A satellite antenna of 450 g stands on top of a field robot's mast. A stock 5/8-11 UNC bolt, 44.45 mm long under its head, comes up from inside through the mast's cap, which is of PA12 plastic, 10 mm thick and 54 mm square on top, and screws into the antenna's base. That base is flat, 48 mm across, and its thread is only 23 mm deep, so the bolt would bottom before it clamps. Something is needed between cap and antenna that lets the bolt pull tight with most of the thread in use. It sees rain, sun and the shaking of rough ground; ten are needed a year.

Without a spacer, 34.45 mm of bolt would stand above the cap and strike the bottom of the 23 mm thread. Any length over 11.5 mm cures that. I take 15 mm: 44.45 − 10 − 15 = 19.45 mm of thread engaged, with 3.5 mm left free beneath the thread's end.

It is a plain ring turned from 6061-T6 bar, which will not creep under the bolt's tension as a plastic ring might, and does not rust. The plastic cap beneath it will still creep somewhat and ease that tension, so the bolt must be ordered with a nylon locking patch, lest it shake loose.

The outside is 50 mm, so the whole 48 mm base is supported and the antenna cannot rock, while the ring still lies within the 54 mm cap. The 16.5 mm bore clears the 15.9 mm bolt. Both outer edges are chamfered by 1 mm.

CAD program (CadQuery, mm):

```python
"""Antenna spacer."""

import cadquery as cq

COLLAR_W = 54
COLLAR_HI = 1450
ANTENNA_Z = 1465

d = COLLAR_W - 4
bore = 16.5
length = ANTENNA_Z - COLLAR_HI
edge = 1

sleeve = (
    cq.Workplane("XY")
    .circle(d / 2)
    .extrude(length)
    .edges("%CIRCLE")
    .chamfer(edge)
    .faces(">Z")
    .workplane()
    .hole(bore)
)

result = sleeve
```
